Seen through a housing window, a display should look framed, with no view of its edges or of the space around it.

- Display: 52 x 36 mm, flat on top, centred under the window.
- Window: 45 x 27 mm with 2 mm corners; the housing's outer face is 5 mm above the display.
- The housing is slid on sideways after the display is in place. Its ceiling, and the glass in the window, pass 1.5 mm above the display and must not rub or catch.
- The display's surface must not be scratched or loaded.
- There is no room for screws.
- 400 a year, fitted by hand.

Self-adhesive foam needs no fastener and cannot scratch the display. At 1 mm thick it leaves 0.5 mm under the housing and glass as they slide over. Filling the whole 1.5 mm gap would close the view completely, but the foam would drag and peel.

The opening matches the window, 45 x 27 mm with 2 mm corners. The band is 3.5 mm wide, which makes the frame 52 x 34 mm, as wide as the display and within its height.

The foam's top lies 4 mm below the housing's face. A line of sight past the window's edge therefore still lands on foam up to at least atan(3.5/4) = 41 degrees from square.

It is laser cut from sheet in one piece, so the corners have no gaps and the fitter places it once.

CAD program (OpenSCAD, mm):

```openscad
// Display frame.

$fn = 96;

WINDOW_W = 45;
WINDOW_L = 27;
WINDOW_R = 2;
FRAME_W = 3.5;  // a foam mask on the display; shell and pane slide over it with 0.5 to spare
FRAME_T = 1;

module oblong(width, length, radius) {
    offset(r = radius)
        square([width - 2 * radius, length - 2 * radius], center = true);
}

linear_extrude(FRAME_T)
    difference() {
        oblong(WINDOW_W + 2 * FRAME_W, WINDOW_L + 2 * FRAME_W, WINDOW_R + FRAME_W);
        oblong(WINDOW_W, WINDOW_L, WINDOW_R);
    }
```
